The output bearing of a robot joint has to be kept in its housing, and the gap round the turning output sealed. One ring should do both.

Datum: the housing's end face, z inward. The housing is bored 110.2 mm across down to a step at z = 8.25, with eight M3 threads on a 100 mm circle in that step. The bearing's outer race, 90 mm outside, presents its face at z = 8, so it stands 0.25 mm proud of the step. A bought shaft seal, 70 × 80 × 5 mm, runs on the output. Nothing may project beyond the end face, because the neighbouring section turns just past it.

The bearing takes up to 350 N m of tilting. The joint must meet IP54, including between ring and housing. We build 150 joints of this size a year.

The race stands proud of the step, so the ring must press on the race and not on the housing. It is a flat ring of 6061-T6, 110 mm outside and 8 mm thick, turned in two set-ups. Its inner face reaches over the race's edge while 0.25 mm stays open above the step.

Eight M3 screws share the tilting load: 2 × 350 / (8 × 0.05) = 1.75 kN on the worst one, below the 2.5 kN or so that such a screw clamps with. Their heads are sunk 3.2 mm, just below the end face.

The seal presses into an 80 mm bore and stops against a small inner step, 0.6 mm high, so it can't move into the bearing. A groove in the outside takes a 1 mm O-ring. It leaves a 0.8 mm gap to the housing, a squeeze of 20%, and closes the second leak path.

CAD program (OpenSCAD, mm):

```openscad
// Large bearing ring. z runs inward as in the brief, but the housing's end face lies at z = 7 here.

$fn = 96;

EDGE = 0.3;  // lead-in on turned corners
ring = [40, 55, 7, 15];  // inner and outer radius, z from and to
ring_screws = [3, 50, 8];  // size, circle radius, count
output_seal_end = 13;
CLEARANCE = 3.4;
COUNTERBORE = 6;
eps = 0.01;

r0 = ring[0];
r1 = ring[1];
z0 = ring[2];
z1 = ring[3];
lip = r0 - 0.6;
ring_seat = z0 + ring_screws[0] + 0.2;

module bearing_ring_profile() {
    polygon([
        [r0 + EDGE, z0], [r1 - EDGE, z0],
        [r1, z0 + EDGE], [r1, z1 - EDGE],
        [r1 - EDGE, z1], [lip + EDGE, z1],
        [lip, z1 - EDGE], [lip, output_seal_end],
        [r0, output_seal_end], [r0, z0 + EDGE]
    ]);
}

module bearing_ring_groove() {
    translate([r1 - 0.7, z1 - 2.4])
        square([0.7 + 1, 1.4]);
}

// Clearance holes for the screws, with a counterbore for each head.
module bearing_ring_holes() {
    count = ring_screws[2];
    for (k = [0 : count - 1])
        rotate([0, 0, (k + 0.5) * 360 / count])
            translate([ring_screws[1], 0, 0]) {
                translate([0, 0, z0 - eps])
                    cylinder(d = CLEARANCE, h = z1 - z0 + 2 * eps);
                translate([0, 0, z0 - eps])
                    cylinder(d = COUNTERBORE, h = ring_seat - z0 + eps);
            }
}

difference() {
    rotate_extrude($fn = 360)
        difference() {
            bearing_ring_profile();
            bearing_ring_groove();
        }
    bearing_ring_holes();
}
```
